This is the turning hub of a spoked rover wheel; its motor is fixed inside. Distances run from the tread's middle, outboard positive.

Two bearings of clearance C4, 100 mm outside, lie from −48 to −38 and 28 to 38; their outer rings turn. A 105 mm shaft seal spans −60 to −50. A fixed 104 mm shoulder ends at −61; overlap it against ash. A cap closes the outer end: 99.9 mm spigot from 42 to 38, 126 mm flange, four M5 screws on a 113 mm circle.

Sixteen M3 spokes start at radius 60, in pairs 8 degrees either side of their middles. Counted anticlockwise from a cap screw, seen from outboard, these stand at 7 degrees at −31, 43 at +31, and every 90 on. Each leads away from that middle, 105 outward, 88 round, 123 toward the far side, pulling up to 0.9 kN. Hubs may reach 75 °C. Twelve a year.

Everything but the spokes is round and shares one axis, so the hub is turned from 6061-T6 tube, then turned round into soft jaws bored true to its first end.

Between the bearings the bore narrows to 94 mm. That gives each a 3 mm shoulder, and each goes in from its own end; the 105 mm seal seat lets the inboard one pass. Aluminium grows more than steel, so the seats are 0.07 mm under size. At 75 °C the hub has outgrown a bearing by 0.064 mm, and one of full size is still gripped. One at its low limit, 0.015 mm smaller, comes loose at about 67 °C, so both are set in the warmed hub with retaining compound. The squeeze takes about 0.04 mm of the bearings' clearance; C4 has at least 0.046. The inboard mouth runs on to −66 and leaves 0.5 mm round the fixed shoulder.

The spokes enter two 126 mm flanges through 45 degree cones, with a 100 mm waist between them. They still meet the cones 29 degrees off square, so each gets a 6 mm spot face, 1.8 mm deep, and a thread square to it. With 6 mm of thread engaged, 0.9 kN makes about 16 MPa of shear.

The cap screws reach 10 mm into the hub. With 11 mm of thread and the usual two pitches beyond it, their 4.2 mm drill runs 12.6 mm deep and breaks through the cone by 0.2 mm. So the drill stops at 11.8 mm, and a bottoming tap threads 10.4 mm; that leaves 0.4 mm of wall.

The part in FreeCAD (millimetres):

```python
"""Hub shell. Each bearing goes in from its own end, against the shoulder between them."""

import math
import FreeCAD as App
import Part
from FreeCAD import Vector

PITCH = {3: 0.5, 4: 0.7, 5: 0.8, 6: 1, 8: 1.25, 10: 1.5, 16: 1.5, 20: 1.5, 22: 1.5, 27: 1.5}
EDGE = 0.6  # lead-in on turned pieces


def steps(start, *runs):
    """Corners (diameter, z) of a stepped shaft or bore, from runs of (diameter, end)."""
    corners = []
    for d, end in runs:
        corners += [(d, start), (d, end)]
        start = end
    return corners


HOOP_R = 187
HOOP_Z = 92
SPOKE_D, SPOKE_PAIRS, SPOKE_R, SPOKE_Z = 3, 4, 60, 31
SPOKE_AT_HUB, SPOKE_AT_HOOP, SPOKE_FIRST, SPOKE_STAGGER = 8, 36, 7, 36  # degrees
SPOKE_IN_HUB = 8
SPOKE_SPOT, SPOKE_SPOT_DEPTH = 6, 1.8  # a spot face square to each spoke
BEARING_OD = 100
BEARING_W = 10
BEARING_Z = (-48, 28)
SEAL_OD = 105
SEAL_W = 10
SEAL_Z = -60
HUB_D, HUB_FLANGE, HUB_WAIST, HUB_SHOULDER, HUB_Z = 112, 126, 100, 94, (-66, 42)
HUB_BOLTS = (113, 4, 0)  # circle, count, first angle
HUB_CONE = [(d, SPOKE_Z + d / 2 - SPOKE_R) for d in (HUB_WAIST, HUB_FLANGE)]  # the spokes enter faces of 45 degrees
HUB_HOLLOW = [(d, -z) for d, z in HUB_CONE[::-1]] + HUB_CONE
HUB_OUT = steps(HUB_Z[0], (HUB_D, -40)) + [(HUB_FLANGE, -40), *HUB_HOLLOW, (HUB_FLANGE, HUB_Z[1])]
HUB_SEAT = BEARING_OD - 0.07
HUB_IN = steps(HUB_Z[0], (SEAL_OD, SEAL_Z + SEAL_W), (HUB_SEAT, BEARING_Z[0] + BEARING_W), (HUB_SHOULDER, BEARING_Z[1]), (HUB_SEAT, HUB_Z[1]))
HUB_TAPPED, HUB_DRILLED = 10.4, 11.8  # for a bottoming tap; a drill two pitches deeper than 11 of thread breaks through the cone


def polar(r, degrees):
    return r * math.cos(math.radians(degrees)), r * math.sin(math.radians(degrees))


def circle_of(pattern, z=0):
    """Places (point, outward direction) on a bolt circle (diameter, count, first angle)."""
    d, count, first = pattern
    return [(Vector(*polar(d / 2, first + 360 * k / count), z), Vector(0, 0, 1)) for k in range(count)]


def half_section(outside, inside, edge=EDGE):
    """Corners (radius, z) of a turned piece, up the outside and down the bore, with its square outer edges chamfered."""
    corners = [Vector(d / 2, z, 0) for d, z in [*outside, *inside[::-1]]]
    out = []
    for k, p in enumerate(corners):
        a, b = p - corners[k - 1], corners[(k + 1) % len(corners)] - p
        c = min(edge, a.Length / 3, b.Length / 3)
        a.normalize()
        b.normalize()
        square = c > 0.1 and a.cross(b).z > 0.999
        out += [p - a * c, p + b * c] if square else [p]
    return [(p.x, p.y) for p in out]


def section(outside, inside, edge=EDGE):
    points = [Vector(r, 0, z) for r, z in half_section(outside, inside, edge)]
    return Part.Face(Part.makePolygon(points + points[:1]))


def drill(shape, places, d, depth):
    """Holes that run down from each place."""
    return shape.cut([Part.makeCylinder(d / 2, depth, point, way * -1) for point, way in places])


def tap(shape, places, d, depth):
    """Blind threads, drilled two pitches deeper."""
    shape = drill(shape, places, d, depth)
    return drill(shape, places, d - PITCH[d], depth + 2 * PITCH[d])


def spoke_lines(side):
    """Hub end and hoop end of the spokes of one hoop; in each pair one leads and one trails.

    They cross over to the hub's far flange, which gives each a lever of 60 mm against tilting and 29 against torque.
    They are set to 500 N, and stay taut at the peak torque as in a skid turn.
    """
    lines = []
    for k in range(SPOKE_PAIRS):
        middle = SPOKE_FIRST + 360 * k / SPOKE_PAIRS + (SPOKE_STAGGER if side < 0 else 0)
        for way in (-1, 1):
            lines.append((Vector(*polar(SPOKE_R, middle + way * SPOKE_AT_HUB), -side * SPOKE_Z), Vector(*polar(HOOP_R, middle + way * SPOKE_AT_HOOP), side * HOOP_Z)))
    return lines


AT_HUB = [(hub, (hoop - hub).normalize()) for side in (1, -1) for hub, hoop in spoke_lines(side)]
SPOKE_SEATS = [(point - way * SPOKE_SPOT_DEPTH, way) for point, way in AT_HUB]
SPOKE_TAPPED = SPOKE_IN_HUB - SPOKE_SPOT_DEPTH + 1

hub = section(HUB_OUT, HUB_IN).revolve(Vector(0, 0, 0), Vector(0, 0, 1), 360)
hub = drill(hub, circle_of(HUB_BOLTS, HUB_Z[1]), 5, HUB_TAPPED)
hub = drill(hub, circle_of(HUB_BOLTS, HUB_Z[1]), 5 - PITCH[5], HUB_DRILLED)
hub = drill(hub, [(point, way * -1) for point, way in SPOKE_SEATS], SPOKE_SPOT, 2 * SPOKE_SPOT)
hub = tap(hub, SPOKE_SEATS, SPOKE_D, SPOKE_TAPPED)

result = hub.removeSplitter()
Part.show(result)
```
